- Ties the front and rear arms on one side of a quadcopter, so that they don't swing towards or away from each other.
- Datum: the craft's centre, x to the nose. The arms have M3 clearance holes at (±98.5, 125.1) and (±93.8, 118.6), and run at 54 degrees to x.
- It lies against the arms' flat undersides, 4.65 mm above the ground. Everything, fasteners included, must fit in that height.
- A motor's 0.64 N m of torque puts about 10 N along it, either way.
- One arm can rise 2 mm against the other, and the brace must follow.
- It lies in the propellers' downwash, so it should block little air.
- Quantity: 4,000 a year.

Height decides the thickness. A 2 mm strip and a 2.4 mm M3 nut take 4.4 of the 4.65 mm, which leaves 0.25 mm for the screw's end and its clearance to the ground.

The strip is 209 mm long and narrows to 7.5 mm in the middle, to leave the air free. As a pin-ended strut 188 mm long it buckles at π² × 71,700 × 5/188² = 100 N, against a load of 10 N. If one arm rises 2 mm, the strip bends to 3 × 71,700 × 2 × 2/188² = 24 MPa, which 7075-T6 bears easily.

Two holes at each end stop the arm from pivoting on a single screw. The ends widen to surround them and are cut along the arm's 54 degrees. A slim three-cornered slot lightens each end; its 1.1 mm corners suit a 2 mm cutter. The outline is routed from sheet and needs no bending.

The part in CadQuery (millimetres):

```python
"""Side brace."""

import math
import cadquery as cq

MOTOR_X, MOTOR_Y, ARM_ANGLE = 137.5, 163.5, 54
BRACE_T = 2
M3_CLEAR = 3.2
SIDES = (-1, 1)
BRACE_HOLES = [(-54, 9), (-62, 9)]  # along and across the arm, from the motor
BRACE_WAIST, BRACE_END = (38, 122.5, 150), [(104.5, 131, 2), (104.5, 126, 3), (96.5, 115, 3)]
BRACE_SLOT = [(90, 122.5, 1.1), (93, 127.5, 1.1), (52, 122, 1.1)]


def rounded(corners):
    """A closed outline through corners (x, y, radius)."""
    points = [cq.Vector(x, y) for x, y, _ in corners]
    arcs = []
    for k, (corner, here) in enumerate(zip(corners, points)):
        back, ahead = (points[k - 1] - here).normalized(), (points[(k + 1) % len(points)] - here).normalized()
        half, radius = math.acos(back.dot(ahead)) / 2, corner[2]
        run, bulge = radius / math.tan(half), radius / math.sin(half) - radius
        arcs.append((here + back * run, here + (back + ahead).normalized() * bulge, here + ahead * run))
    outline = cq.Workplane("XY").moveTo(arcs[0][0].x, arcs[0][0].y).threePointArc(*arcs[0][1:])
    for start, middle, end in arcs[1:]:
        outline = outline.lineTo(start.x, start.y).threePointArc(middle, end)
    return outline.close()


def both_ends(half):
    return half + [(-x, y, r) for x, y, r in reversed(half)]


def off_arm(along, across):
    """A point of the front left arm, in the frame of the craft."""
    c, s = math.cos(math.radians(ARM_ANGLE)), math.sin(math.radians(ARM_ANGLE))
    return MOTOR_X + along * c - across * s, MOTOR_Y + along * s + across * c


BRACE_SCREWS = [(end * x, y) for end in SIDES for x, y in (off_arm(*h) for h in BRACE_HOLES)]

brace = rounded(both_ends([BRACE_WAIST, *BRACE_END])).extrude(BRACE_T)
for end in SIDES:
    brace = brace.cut(rounded([(end * x, y, r) for x, y, r in BRACE_SLOT]).extrude(BRACE_T))
brace = (
    brace.faces(">Z")
    .workplane(origin=(0, 0, 0))
    .pushPoints(BRACE_SCREWS)
    .hole(M3_CLEAR)
)

result = brace
```
